- Datum: midway between two slide shafts; x across, z up. The yoke moves square to this plane.
- Job: ties a gripper's fork to its slide shafts and its air cylinder.
- Shafts: 31.75 mm, ending at x = ±175, z = 0, each with an M12 thread in that end.
- Cylinder rod: M16 × 1.5, at x = 0, z = −25.3; 1.2 kN each way.
- Fork posts: steel tubes 63.5 mm wide at x = ±185, from z = −34 down, lying against the front. Each has two M8 threads, at z = −105 and −133.
- It must pass two rails (x = ±90 to ±122, down to z = 12.7), the cylinder's foot under them (from x = −122 to 122, down to z = 6.3, with screw heads at x = ±106 down to z = −1.7), two side tubes (beyond x = ±226, down to z = −38) and a deck at z = 38.
- Load: the fork, its row and the clamps that press on the row bend it about x with 540 N m.
- Weight comes off the payload.
- 300 a year.

Neighbours shape the outline. A band runs across below the side tubes. From it an ear rises to each shaft, between rail and side tube, and ends 11 mm under the deck. A low lug in the middle takes the cylinder's rod, and a leg goes down behind each post.

I cut it from 25.4 mm 6061-T6 plate. Each ear carries half the moment, 270 N m. It is weakest across the shaft's bore, which leaves 28 mm of its 60 mm width: 270,000 / (28 × 25.4² / 6) = 90 MPa, and 6061-T6 yields at 240 MPa. The posts stand almost in line with the shafts, so the band has little to carry.

Each shaft sits in a bore 19 mm deep, which holds it square, and an M12 screw pulls it against the 6.4 mm floor. The rod's thread goes right through. The posts' screw heads are sunk 9 mm.

Plasma cutting is enough for the outline. The shafts must run parallel, so both seats and all holes are milled in one set-up.

The model, in FreeCAD:

```python
"""Fork yoke, drawn lying flat: y is the brief's z, but y = 0 lies 76 mm above the shafts. The posts' face is z = 0; the shafts enter from the other."""

import math
import FreeCAD as App
import Part
from FreeCAD import Vector

LEAD_IN = 0.8
SNUG = 0.02  # play of a shaft in its bore
CLEARANCE = {3: 3.4, 4: 4.5, 5: 5.5, 6: 6.6, 8: 9, 10: 11, 12: 13.5, 16: 17.5, 20: 22}
SCREW_HEAD = {3: 5.5, 4: 7, 5: 8.5, 6: 10, 8: 13, 10: 16, 12: 18, 16: 24, 20: 30}


def both(size):
    return -size, size


def outline(corners):
    """A polygon; each corner's third number is the radius it is rounded to."""
    arcs = []
    for i, (x, y, radius) in enumerate(corners):
        corner = Vector(x, y, 0)
        before, after = corners[i - 1], corners[(i + 1) % len(corners)]
        u = (Vector(before[0], before[1], 0) - corner).normalize()
        v = (Vector(after[0], after[1], 0) - corner).normalize()
        half_angle = u.getAngle(v) / 2
        reach = radius / math.tan(half_angle)
        middle = corner + (u + v).normalize() * (radius / math.sin(half_angle) - radius)
        arcs.append((corner + u * reach, middle, corner + v * reach))
    edges = []
    for i, arc in enumerate(arcs):
        edges.append(Part.LineSegment(arcs[i - 1][2], arc[0]).toShape())
        edges.append(Part.Arc(*arc).toShape())
    return Part.Face(Part.Wire(edges))


ADAPTER_THICK = 22
DECK_THICK = 15.88
DECK_TOP = -ADAPTER_THICK
DECK_BOTTOM = DECK_TOP - DECK_THICK
RAIL_HIGH = 25.4
RAIL_BOTTOM = DECK_BOTTOM - RAIL_HIGH
NUT_PLATE_SPOTS = both(14)
POST_X = 185
POST_WIDE = 63.5
PILLOW_CENTRE = 38.1
FORK_SHAFT_D = 31.75
FORK_SHAFT_X = 175
FORK_SHAFT_Z = DECK_BOTTOM - PILLOW_CENTRE
FORK_CYLINDER_THREAD = 16
YOKE_THICK, YOKE_HALF, YOKE_BAND, YOKE_EAR, YOKE_FOOT, YOKE_SCREW_Z = 25.4, 222, (-165, -128), 27, -226, -195
YOKE_SUNK = 9
YOKE_SCREW = 8
SHAFT_BOLT = 12
SHAFT_BOLT_GRIP = 6.4
FORK_AXIS_Z = RAIL_BOTTOM - 38


def fork_yoke_outline():
    """A band with an ear for each shaft, a lug for the cylinder's rod, and a leg behind each post."""
    (low, high), ear_top = YOKE_BAND, FORK_SHAFT_Z + YOKE_EAR
    ear_in, ear_out, leg_in, leg_out = FORK_SHAFT_X - YOKE_EAR, FORK_SHAFT_X + YOKE_EAR, POST_X - POST_WIDE / 2, POST_X + POST_WIDE / 2 - 8
    half = [(20, FORK_AXIS_Z + 19, 12), (34, high, 10), (ear_in - 14, high, 14), (ear_in, ear_top, 24), (ear_out, ear_top, 24), (ear_out + 4, high, 6),
            (YOKE_HALF, high, 8), (YOKE_HALF, low, 6), (leg_out, low, 5), (leg_out, YOKE_FOOT, 10), (leg_in, YOKE_FOOT, 10), (leg_in, low, 8)]
    return outline(half + [(-x, y, radius) for x, y, radius in half[::-1]])


piece = fork_yoke_outline().extrude(Vector(0, 0, YOKE_THICK))

shaft_r = (FORK_SHAFT_D + SNUG) / 2
for x in both(FORK_SHAFT_X):
    piece = piece.cut(Part.makeCylinder(shaft_r, YOKE_THICK, Vector(x, FORK_SHAFT_Z, SHAFT_BOLT_GRIP)))
    piece = piece.cut(Part.makeCylinder(CLEARANCE[SHAFT_BOLT] / 2, SHAFT_BOLT_GRIP + 2, Vector(x, FORK_SHAFT_Z, -1)))

for x in both(POST_X):
    for dy in NUT_PLATE_SPOTS:
        y = YOKE_SCREW_Z + dy
        piece = piece.cut(Part.makeCylinder((SCREW_HEAD[YOKE_SCREW] + 2) / 2, YOKE_SUNK + 1, Vector(x, y, YOKE_THICK - YOKE_SUNK)))
        piece = piece.cut(Part.makeCylinder(CLEARANCE[YOKE_SCREW] / 2, YOKE_THICK + 2, Vector(x, y, -1)))

piece = piece.cut(Part.makeCylinder(FORK_CYLINDER_THREAD / 2, YOKE_THICK + 2, Vector(0, FORK_AXIS_Z, -1)))

mouths = [e for e in piece.Edges
          if isinstance(e.Curve, Part.Circle)
          and abs(e.Curve.Radius - shaft_r) < 1e-4
          and abs(e.Curve.Center.z - YOKE_THICK) < 1e-4]
result = piece.makeChamfer(LEAD_IN, mouths)
Part.show(result)
```
